At the outer end of each drone arm, a motor connector has to be held in the mouth of a carbon tube so that a dealer can unplug the motor there.

The tube's bore is 22 mm. Measured from its axis, the fixed half of the connector is a block 12 mm wide and 5.2 mm high, centred 2 mm above; it runs lengthwise and sticks out at both sides of the holder. An antenna lead, 1.8 mm across, passes 7.5 mm below the axis. Only the last 9 mm of the tube are free for the holder.

Plugging and unplugging is by hand. The motor shakes the arm, and some spray gets this far, so the holder should also close the tube. Four arms per drone, 400 holders a year.

One soft disc can do three jobs here: hold the connector, damp its shaking and close the tube. I cut it from 4 mm silicone sheet, which fits in the 9 mm available.

The disc is 23.2 mm across for a 22 mm bore, so it wedges itself in without glue or screws, and comes out with the connector if that has to be changed. The window is 11.8 by 5.0 mm, 0.2 mm tight each way on the connector. The antenna lead gets a 1.7 mm hole for its 1.8 mm jacket.

About 6 mm of silicone remain between window and lead hole, and over 3 mm from either to the edge, so the squeeze doesn't tear the webs. The shape is flat, so it is laser-cut and pierced for the lead, and no mould is needed.

CAD program (CadQuery, mm):

```python
"""Cable ring. It is drawn lying flat: the tube's axis is Z, and above the axis is +Y."""

import cadquery as cq

SEAL_T = 4
SEAL_SQUEEZE = 0.6
TUBE_BORE = 22
CABLE_LANES = [(0, 1.5), (-1.3, -0.75), (1.3, -0.75), (0, -3), (2.6, 1.6)]  # three phases, antenna and lamp
LEAD_SIZES, RING_SPREAD = (2.4, 2.4, 2.4, 1.8, 1.4), 2.5
MOTOR_PLUG = (12, 5.2)
MOTOR_PLUG_Z = 2

y, z = CABLE_LANES[3]
lead = LEAD_SIZES[3]
thickness = SEAL_T

result = (
    cq.Workplane("XY")
    .circle(TUBE_BORE / 2 + SEAL_SQUEEZE)
    .pushPoints([(RING_SPREAD * y, RING_SPREAD * z)])
    .circle(lead / 2 - 0.05)
    .pushPoints([(0, MOTOR_PLUG_Z)])  # it holds the motor's socket
    .rect(MOTOR_PLUG[0] - 0.2, MOTOR_PLUG[1] - 0.2)
    .extrude(thickness)
)
```
